Design the collector that leads air and dirt from a sweeper's brush hood into its suction hose. The hood's flat roof is the datum. It has a round-ended slot, 150 mm across the machine and 36 mm wide, and M4 threads 172 mm apart in line with it. The hose goes straight up from the slot's centre; its soft cuff has a 40 mm bore and needs about 16 mm of grip under a 9 mm clip. A steel sheet lies 39 mm above the roof, with a 72 mm hole centred 3 mm ahead of the slot's centre. The hood tilts up by as much as 10 degrees about a pivot 120 mm ahead of the slot and 8 mm above the roof, and nothing may touch. Suction reaches 8 kPa. 3,000 a year.

Tilted fully, the roof rises by 21 mm at the slot and leaves 18 mm under the steel sheet. Only what fits the 72 mm hole may stand taller. So the funnel closes from 150 × 36 mm to a round bore of about 35 mm within just 18 mm of height. Where it passes the hole's rim it is 15 to 16 mm tall. That leaves about 2 mm in line with the slot's centre, but only about 0.5 mm at the rear shoulders, which rise most, so the full tilt must be tried on the first machines.

A taller funnel would be kinder to the air but would hit the sheet. The slot's area is about five times the bore's, so the air speeds up into the hose and carries the dirt on.

Above it an 18 mm spigot, 40.2 mm across at its foot and slightly tapered, takes the cuff and clip. The flange is 3 mm thick with two 4.5 mm holes; 8 kPa over the slot pulls with only 41 N. It is moulded in ABS, since the blend from slot to circle comes free with the tool.

CAD program (build123d, mm):

```python
"""Hood throat. Gathers the air from a slot in the hood's roof into the hose."""

import math
from build123d import *

SIDES = (-1, 1)  # left, right
WALL = 3
THIN = 2.5
CLEAR = {2: 2.4, 3: 3.4, 4: 4.5, 5: 5.5, 6: 6.6, 10: 10.5}  # clearance holes
HOSE_BORE = 40
SPIGOT_L = 18
THROAT_L, THROAT_W, THROAT_H, THROAT_PITCH = 150, 36, 18, 172
CUT = Mode.SUBTRACT


def outline(points, plane=Plane.XY):
    """A face through (u, v) or (u, v, corner radius)."""
    face = Face(Wire.make_polygon([p[:2] for p in points]))
    for u, v, r in (p for p in points if len(p) > 2):
        face = face.fillet_2d(r, [min(face.vertices(), key=lambda c: math.hypot(c.X - u, c.Y - v))])
    return plane * face


def turned(points):
    """An outline of (radius, z) turned about z."""
    return Solid.revolve(outline(points, Plane.XZ), 360, Axis.Z)


def slot(length, width, z):
    """A round-ended outline along y."""
    with BuildSketch(Plane.XY.offset(z)) as shape:
        SlotOverall(length, width, rotation=90)
    return shape.sketch.face()


def pair(pitch, x=0, y=0):
    return [(x, y + s * pitch / 2) for s in SIDES]


def throat_room():
    return Solid.make_loft([slot(THROAT_L, THROAT_W, 0).outer_wire(), slot(HOSE_BORE - 3.9, HOSE_BORE - 4.9, THROAT_H).outer_wire()], True)


r, neck = HOSE_BORE / 2, THROAT_H + WALL
with BuildPart() as throat:
    with BuildSketch():
        RectangleRounded(THROAT_W + 16, THROAT_PITCH + 14, 16)
        with Locations(*pair(THROAT_PITCH)):
            Circle(CLEAR[4] / 2, mode=CUT)
    extrude(amount=WALL)
    add(Solid.make_loft([slot(THROAT_L + 2 * THIN, THROAT_W + 2 * THIN + 0.4, WALL).outer_wire(), slot(HOSE_BORE + 1.8, HOSE_BORE + 0.8, neck).outer_wire()], True))
    add(turned([(0, neck), (r + 0.1, neck), (r - 0.15, neck + SPIGOT_L), (0, neck + SPIGOT_L)]))
    add([throat_room(), turned([(0, THROAT_H), (r - 2.5, THROAT_H), (r - 2.15, neck + SPIGOT_L), (0, neck + SPIGOT_L)])], mode=CUT)

result = throat.part
```
